Please design the flange that a robot's tools bolt to, 400 a year. It screws to the turning output of the last reducer. That output is a 48 mm face with a 20 mm centring recess, 4 mm deep, and six M4 threads, 9 mm deep, at 18 mm radius. They lie in pairs, 15° either side of 90°, 180° and 270°.

The tool side follows ISO 9409-1-40-4-M6: four M6 threads on a 40 mm circle at 45° to the axes, a 6 mm H7 pin hole at 0° on the same circle, a 25 mm H7 recess at least 6 mm deep, and a 50 mm h8 rim.

A rubber lip seal runs on that rim from 1 to 6 mm ahead of the reducer's face. Tools that fit over the rim need another 6 mm of it free. The drive twists the flange with up to 34 N m. Tools are changed often, among spatter.

Tools are changed often and a seal rubs on the rim, so the flange is C45 steel, turned and blackened. Aluminium threads and an aluminium seal track would wear sooner. Rim and recess are turned in one chucking, which keeps them true to each other.

The seal ends 6 mm from the reducer. A thickness of 13 mm leaves 7 mm of rim for the tool. The recess is 6.5 mm deep, and a 12 mm hole runs on through the middle. Behind, a spigot 3 mm long centres the flange in the reducer's 20 mm recess.

Six M4 screws go in from the tool side. Their counterbores are 4.5 mm deep, so the heads lie 0.5 mm below the face and the tool sits flat. At 34 N m each screw's share is 34 / 0.018 / 6 = 315 N, which friction should hold.

The M6 threads go right through. A dot on the rim marks the zero turn.

The part in build123d (millimetres):

```python
"""Tool flange."""

import math
from collections import namedtuple
from build123d import *

PITCH = {3: 0.5, 4: 0.7, 5: 0.8, 6: 1, 8: 1.25, 10: 1.5, 12: 1.75, 16: 2}
TAP_DRILL = {3: 2.5, 4: 3.3, 5: 4.2, 6: 5, 8: 6.8, 10: 8.5, 12: 10.2, 16: 14}
CLEARANCE = {3: 3.4, 4: 4.5, 5: 5.5, 6: 6.6, 8: 9, 10: 11, 12: 13.5, 16: 17.5}
LEAD_IN = 0.5
PILOT_PLAY = 0.04  # comes off each spigot
DRILL_POINT = 140
CENTRE = ((0, 0),)
Reducer = namedtuple("Reducer", "body flange flange_from flange_to case hub length circle count screw hub_circle hub_count hub_screw ratio")
TURN_GEAR = Reducer(60, 86, 20, 28, 28, 48, 33, 74, 12, 4, 36, 4, 4, 50)


def facing(way, x=0, y=0, z=0):
    """The plane through a point that looks along "+X" ... "-Z"."""
    normal = Vector(*[(way[1] == axis) * (1 if way[0] == "+" else -1) for axis in "XYZ"])
    return Plane((x, y, z), x_dir=(0, 1, 0) if way[1] == "X" else (1, 0, 0), z_dir=normal)


def polar(radius, angle):
    return radius * math.cos(math.radians(angle)), radius * math.sin(math.radians(angle))


def ring(circle, count, first=None):
    """Points on a pitch circle; the first lies half a step off the x axis unless it is given."""
    return [polar(circle / 2, (180 / count if first is None else first) + k * 360 / count) for k in range(count)]


def turned(profile, plane=Plane.XY, mode=Mode.ADD):
    """Revolves (diameter, height) points about the plane's normal."""
    face = Face(Wire.make_polygon([plane.from_local_coords((d / 2, 0, z)) for d, z in profile]))
    revolve(face, Axis(plane.origin, plane.z_dir), mode=mode)


def hull(circles, grow=0):
    """The face inside a band round circles (x, y, radius), which are listed counter-clockwise."""
    circles = [(x, y, r + grow) for x, y, r in circles]
    pairs = list(zip(circles, circles[1:] + circles[:1]))
    leave = [math.atan2(b[1] - a[1], b[0] - a[0]) - math.acos((a[2] - b[2]) / math.dist(a[:2], b[:2])) for a, b in pairs]
    on = lambda c, t: (c[0] + c[2] * math.cos(t), c[1] + c[2] * math.sin(t))
    edges = []
    for k, (a, b) in enumerate(pairs):
        middle = leave[k - 1] + (leave[k] - leave[k - 1]) % math.tau / 2
        edges += [Edge.make_three_point_arc(on(a, leave[k - 1]), on(a, middle), on(a, leave[k])), Edge.make_line(on(a, leave[k]), on(b, leave[k]))]
    return Face(Wire(edges))


def prism(face, z0, z1, plane=Plane.XY, mode=Mode.ADD):
    extrude(plane.offset(z0) * face, z1 - z0, dir=plane.z_dir, mode=mode)


Round = namedtuple("Round", "outside inside", defaults=((),))


def stepped(start, *steps, bore=False, edge=0.3):
    """A profile from steps (diameter, height at which it ends), with a chamfer on each free corner."""
    way, points = 1 if bore else -1, []
    for k, (d, end) in enumerate(steps):
        free = [not 0 <= j < len(steps) or way * (steps[j][0] - d) > 2 * edge for j in (k - 1, k + 1)]
        points += [(d + way * 2 * edge, start), (d, start + edge)] if free[0] else [(d, start)]
        points += [(d, end - edge), (d + way * 2 * edge, end)] if free[1] else [(d, end)]
        start = end
    return points


def lathe(piece):
    turned([*piece.outside, *(piece.inside or [(0, piece.outside[0][1]), (0, piece.outside[-1][1])])[::-1]])


Seat = namedtuple("Seat", "name plane d depth fit island at", defaults=(False, 0, CENTRE))  # fit: H7, with a lead-in
Pocket = namedtuple("Pocket", "name plane circles depth")  # its outline is hull(circles)
Holes = namedtuple("Holes", "name plane at d depth kind point", defaults=("drilled", DRILL_POINT))  # kind: drilled, tapped or reamed


def drilled_depth(holes):
    return holes.depth + {"drilled": 0, "reamed": 1.5, "tapped": 2 * PITCH.get(holes.d, 0)}[holes.kind]


def drill_size(holes):
    return {"drilled": holes.d, "reamed": round(holes.d - 0.2, 1), "tapped": TAP_DRILL.get(holes.d)}[holes.kind]


def machine(cuts):
    for cut in cuts:
        if isinstance(cut, Pocket):
            prism(hull(cut.circles), -cut.depth, 0, cut.plane, Mode.SUBTRACT)
            continue
        if isinstance(cut, Seat):
            mouth = [(cut.d + 2 * LEAD_IN, 0), (cut.d, -LEAD_IN)] if cut.fit else [(cut.d, 0)]
            profile = [(cut.island, 0), *mouth, (cut.d, -cut.depth), (cut.island, -cut.depth)]
        else:
            d, depth = drill_size(cut), drilled_depth(cut)
            pilot = [(d, -cut.depth), (d, -depth)] if d < cut.d else []
            profile = [(0, 0), (cut.d, 0), (cut.d, -cut.depth), *pilot, (0, -depth - d / 2 / math.tan(math.radians(cut.point / 2)))]
        tool = Solid.revolve(Face(Wire.make_polygon([(d / 2, 0, z) for d, z in profile])), 360, Axis.Z)
        add([cut.plane.location * Pos(*p) * tool for p in cut.at], mode=Mode.SUBTRACT, clean=False)


def zero_mark(plane):
    """A shallow dot that marks the flange's zero turn"""
    return Holes("zero mark", plane, CENTRE, 2, 0.3)


FLANGE_THICK = 13
TOOL_CIRCLE, TOOL_RIM, TOOL_RECESS, RECESS_DEPTH = 40, 50, 25, 6.5
TOOL_PIN = [(TOOL_CIRCLE / 2, 0)]
FLANGE_SCREWS, FLANGE_SCREW_SEAT, FLANGE_SPIGOT = [polar(TURN_GEAR.hub_circle / 2, 90 * k + side * 15) for k in (1, 2, 3) for side in (1, -1)], 8.5, 20
TOOL_FLANGE = Round(stepped(-3, (FLANGE_SPIGOT - PILOT_PLAY, 0), (TOOL_RIM - 0.03, FLANGE_THICK), edge=LEAD_IN),
                    stepped(-3, (12, FLANGE_THICK - RECESS_DEPTH), (TOOL_RECESS, FLANGE_THICK), bore=True))
FLANGE_TOP = facing("+Z", z=FLANGE_THICK)
TOOL_FLANGE_CUTS = [Seat("counterbores", FLANGE_TOP, 7.5, FLANGE_THICK - FLANGE_SCREW_SEAT, at=FLANGE_SCREWS),
                    Holes("screws", FLANGE_TOP, FLANGE_SCREWS, CLEARANCE[4], FLANGE_THICK + 0.5),
                    Holes("tool screws", FLANGE_TOP, ring(TOOL_CIRCLE, 4), 6, FLANGE_THICK + 2, "tapped"),
                    Holes("tool pin", FLANGE_TOP, TOOL_PIN, 6, 7, "reamed"), zero_mark(facing("+X", TOOL_RIM / 2, 0, FLANGE_THICK - 3))]
piece = TOOL_FLANGE
cuts = TOOL_FLANGE_CUTS

with BuildPart() as part:
    lathe(piece)
    machine(cuts)

result = part.part
```
